On the right side of a robot's head sits a cover like a headphone, with a glowing disc. Design that cover; 200 a year.

Datum: the head's centre; x outward, y back, z up, mm. The head is a slightly squared oval with half axes 121.8, 117.8 and 119.8 (exponent 2.28), cut flat at x 119.8, and the cover is glued to it with a 0.2 bead of soft silicone, which a thread can cut. On the head at y 0, z 0 sits a lamp, 36 across and 5 high. The light leaves through an opal disc, 82 across and 2 thick, centred at y 3, z 10, its outer face 140 from the datum; it is put in from behind and glued. In front, the visor's recess reaches x 88.6 at mid height, and the cover must stay behind it.

It bears no load but fingers and dusters. It should look soft, and come off when a lamp is changed.

This is a thin, shallow skin without undercuts, so it is vacuum formed from ABS, 2 mm thick; its edge and the light's window are routed.

The base follows the head's own curve, one wall and the glue bead further out, so it lies close all over. Its outline is four gentle arcs, about 175 mm long and 172 mm high, and the front one ends just behind the visor's recess.

From this base a round boss rises over lamp and disc. Its face is 142 mm from the head's centre: the disc's 140 plus the wall. The sides slope by 10°, which frees the part from its mould, and a 5 mm radius softens the rim.

The window is 74 mm across. The 82 mm disc overlaps it by 4 mm all round, enough for a line of glue that nobody sees. Between lamp and disc stay 13 mm for the light to spread.

CAD program (CadQuery, mm):

```python
"""Right pod. The origin lies on the floor under the robot: the head's centre is at x 0, y 35, z 1480, and outward is -x."""

import math
import cadquery as cq

HEAD_Y, HEAD_Z, HEAD_HALF, HEAD_FULL, HEAD_END = 35, 1480, (124, 120, 122), 2.28, 122
COVER_T = 2
POD = [(-52, 1528), (25, 1567), (108, 1530), (123, 1478), (100, 1420), (25, 1395), (-43, 1410), (-48, 1452)]  # y, z: ends and middles of four arcs
EAR_Y = 38
EAR_Z = 1490
EAR_X = 142
EAR_D = 94
EAR_DRAFT = 10
EAR_R = 5
EAR_WINDOW = 74


def sin(degrees):
    return math.sin(math.radians(degrees))


def cos(degrees):
    return math.cos(math.radians(degrees))


def tan(degrees):
    return math.tan(math.radians(degrees))


def reach(angle, full):
    """The radius of a unit oval; a fullness of 2 is a circle, more is squarer."""
    return (abs(cos(angle)) ** full + abs(sin(angle)) ** full) ** (-1 / full)


def oval(a, b, full, count):
    return [(-a * reach(t, full) * sin(t), b * reach(t, full) * cos(t)) for t in (360 * k / count for k in range(count))]


def lofted(rings):
    wires = []
    for r in rings:
        half = len(r) // 2
        ways = {k: ((r[k + 1] - r[k - 1]) * 8 - (r[k + 2] - r[k - 2])) * (1 / 12) for k in (0, half)}
        wires.append(cq.Wire.assembleEdges([
            cq.Edge.makeSpline([*r, r[0]][k:k + half + 1], tangents=[ways[k], ways[half - k]], parameters=list(range(half + 1)), scale=False)
            for k in (0, half)
        ]))
    return cq.Solid.makeLoft(wires)


def inset(rings, wall):
    """The rings of the body that lies one wall further in, at its flat ends too."""
    out = []
    for i, r in enumerate(rings):
        before, after = rings[max(i - 1, 0)], rings[min(i + 1, len(rings) - 1)]
        out.append([p - (r[(k + 1) % len(r)] - r[k - 1]).cross(after[k] - before[k]).normalized() * wall for k, p in enumerate(r)])
    for r, way in ((rings[0], 1), (rings[-1], -1)):
        axis = (r[len(r) // 4] - r[0]).cross(r[len(r) // 2] - r[0]).normalized() * way
        depth = lambda p: (p - r[0]).dot(axis) - wall
        while min(map(depth, out[1])) < 0.3 * wall:
            out.pop(0)
        out[0] = [p + (q - p) * (depth(p) / (depth(p) - depth(q))) for p, q in zip(*out[:2])]
        out.reverse()
    return out


def head_body(wall=0):
    turns = [7 * k for k in range(-10, 11)]
    rows = [(HEAD_HALF[0] * reach(t, HEAD_FULL) * sin(t), reach(t, HEAD_FULL) * cos(t)) for t in turns]
    end = (1 - (HEAD_END / HEAD_HALF[0]) ** HEAD_FULL) ** (1 / HEAD_FULL)
    rings = [
        [cq.Vector(x, HEAD_Y + v, HEAD_Z - u) for u, v in oval(HEAD_HALF[2] * r, HEAD_HALF[1] * r, HEAD_FULL, 24)]
        for x, r in [(-HEAD_END, end), *rows, (HEAD_END, end)]
    ]
    return lofted(inset(rings, wall) if wall else rings)


def pod_body(wall=0):
    ear = cq.Solid.makeCone(
        EAR_D / 2 - wall * (1 / cos(EAR_DRAFT) - tan(EAR_DRAFT)),
        EAR_D / 2 - wall / cos(EAR_DRAFT) + (45 + wall) * tan(EAR_DRAFT),
        45,
        pnt=cq.Vector(wall - EAR_X, EAR_Y, EAR_Z),
        dir=cq.Vector(1, 0, 0),
    )
    return (
        cq.Workplane(obj=ear)
        .faces("<X").edges().fillet(EAR_R - wall)
        .union(cq.Workplane(obj=head_body(wall)))
    )


# Seen from the side: y across, z up.
pod_outline = (
    cq.Workplane("YZ")
    .moveTo(*POD[0])
    .threePointArc(POD[1], POD[2])
    .threePointArc(POD[3], POD[4])
    .threePointArc(POD[5], POD[6])
    .threePointArc(POD[7], POD[0])
    .close()
    .extrude(-2 * EAR_X)
)

window = (
    cq.Workplane("YZ", origin=(-EAR_X, EAR_Y, EAR_Z))
    .circle(EAR_WINDOW / 2)
    .extrude(2 * COVER_T, both=True)
)

cover = pod_body().intersect(pod_outline).cut(pod_body(COVER_T)).cut(window)

result = cover
```
